While a robot fills a 600 mm long crate, an air cylinder outside the lane's 3 mm guide plate pulls the crate sideways against the far guide with up to 100 N. This part links the two: it lies on the cylinder's moving plate, which when clamped reaches from 55 to 67 mm outside the guide's outer face and has two M5 threads 61 out, 25 either side of the middle, and it must push on the crate's rim through openings that can be cut in the guide. Clamped, the rim stands 18 mm inside the outer face; released, 15 mm of stroke later, nothing may stick into the lane. It works in a daily wash, and 60 a year are wanted.

Two contact points far apart keep the crate from twisting, so the part is a flat U with a finger at each end, 460 between their middles. It is laser-cut from 6 mm 304.

The fingers are 50 wide and end 18 mm inside the guide's outer face. When the cylinder lets go they draw back 15 mm, flush with the guide's inner face.

The bar between them is 32 deep and lies 40 to 72 outside the guide. Each finger carries 50 N, 205 mm from its screw: 10,250 N mm / 1,024 mm³ = 10 MPa, and it gives about 0.05 mm.

The two holes for the M5 screws are 5.5. The fingers need no more play than that, as their openings in the guide leave 4 mm on each side of them. Holes of 6.6 would give 0.8 each way, which on screws only 50 apart lets the yoke sit askew: 1.6 / 50 x 230 = 7 mm at a finger, which would then stand in the lane when released. With 5.5 it is 0.25 each way, and still 0.5 / 50 x 230 = 2.3 mm. So the screws are tightened with the cylinder released and both fingertips touching a straight bar held along the guide's inner face. All corners are rounded to 8 so that they don't catch a crate or a hand.

The part in CadQuery (millimetres):

```python
"""Clamp yoke. Lies on the cylinder's plate, with the guide's outer face at y = 0; its fingers reach through the guide."""

import cadquery as cq

CLEAR = {3: 3.4, 4: 4.5, 5: 5.5, 6: 6.6, 8: 9, 16: 17.5}  # ISO 273 medium
SIDE_T = 3
LANE_Y = (215, 630)
CRATE = (600, 400, 172)
CLAMP_STROKE = LANE_Y[1] - LANE_Y[0] - CRATE[1]
YOKE_T = 6
FINGER_X = 230
FINGER_W = 50

CLAMP_PLATE = (55, 67)
YOKE_SCREWS = [(x, sum(CLAMP_PLATE) / 2) for x in (-25, 25)]

back, front, tip = -CLAMP_PLATE[1] - 5, -CLAMP_PLATE[0] + 15, SIDE_T + CLAMP_STROKE
half = [(FINGER_X + FINGER_W / 2, back), (FINGER_X + FINGER_W / 2, tip), (FINGER_X - FINGER_W / 2, tip), (FINGER_X - FINGER_W / 2, front)]
outline = half + [(-x, y) for x, y in reversed(half)]

# Set both fingertips flush with the guide's inner face before the screws are tightened
result = (
    cq.Workplane("XY")
    .polyline(outline)
    .close()
    .extrude(YOKE_T)
    .edges("|Z")
    .fillet(8)
    .faces(">Z")
    .workplane(origin=(0, 0, 0))
    .pushPoints([(x, -z) for x, z in YOKE_SCREWS])
    .hole(CLEAR[5])
)
```
